Close the ends of a steel handle tube and give each a fixing point. The tube is 25 mm outside with a 1.5 mm wall, and two such handles steer a hanging vacuum lifter.

At each end the handle meets a 6 mm flat steel stand-off, square to the tube's axis. An M6 x 20 countersunk screw comes through the stand-off, flush with its far side, along the tube's axis. A foam grip is pushed over the tube from one end after coating, so nothing may be larger than the tube.

Operators push and pull with up to 200 N in all; assume that one end may take the whole of it sideways. The joint must survive years of this without working loose inside the tube. Indoors. We need 240 a year.

The plug has to become one with the tube, so it is S235 and is welded in. It is turned from 25 mm bar, which already has the head's diameter.

The head is 4 mm thick and flush with the tube, so the foam grip slides over it. It also gives the stand-off a flat 25 mm seat, and that seat resists a sideways push better than the tube's thin rim would.

Behind the head a spigot of 21.8 mm enters the 22 mm bore. The 0.2 mm of play lets it drop in by hand and still centres it for welding. A 1 mm chamfer leads it in.

The M6 thread runs right through the 16 mm length. The screw reaches 20 - 6 = 14 mm into it, more than twice its diameter, and a through thread is simpler to tap than a blind one.

CAD program (CadQuery, mm):

```python
"""Handle plug."""

import cadquery as cq

FLAT = 4
HANDLE_D = 25
HANDLE_WALL = 1.5
HANDLE_PLUG_L = 16

HANDLE_PLUG_D = HANDLE_D - 2 * HANDLE_WALL - 0.2

plug = (
    cq.Workplane("XY")
    .circle(HANDLE_D / 2)
    .extrude(-FLAT)
    .faces("<Z")
    .workplane()
    .circle(HANDLE_PLUG_D / 2)
    .extrude(HANDLE_PLUG_L - FLAT)
    .faces("<Z")
    .edges()
    .chamfer(1)
    .faces(">Z")
    .workplane()
    .hole(6)
)

result = plug
```
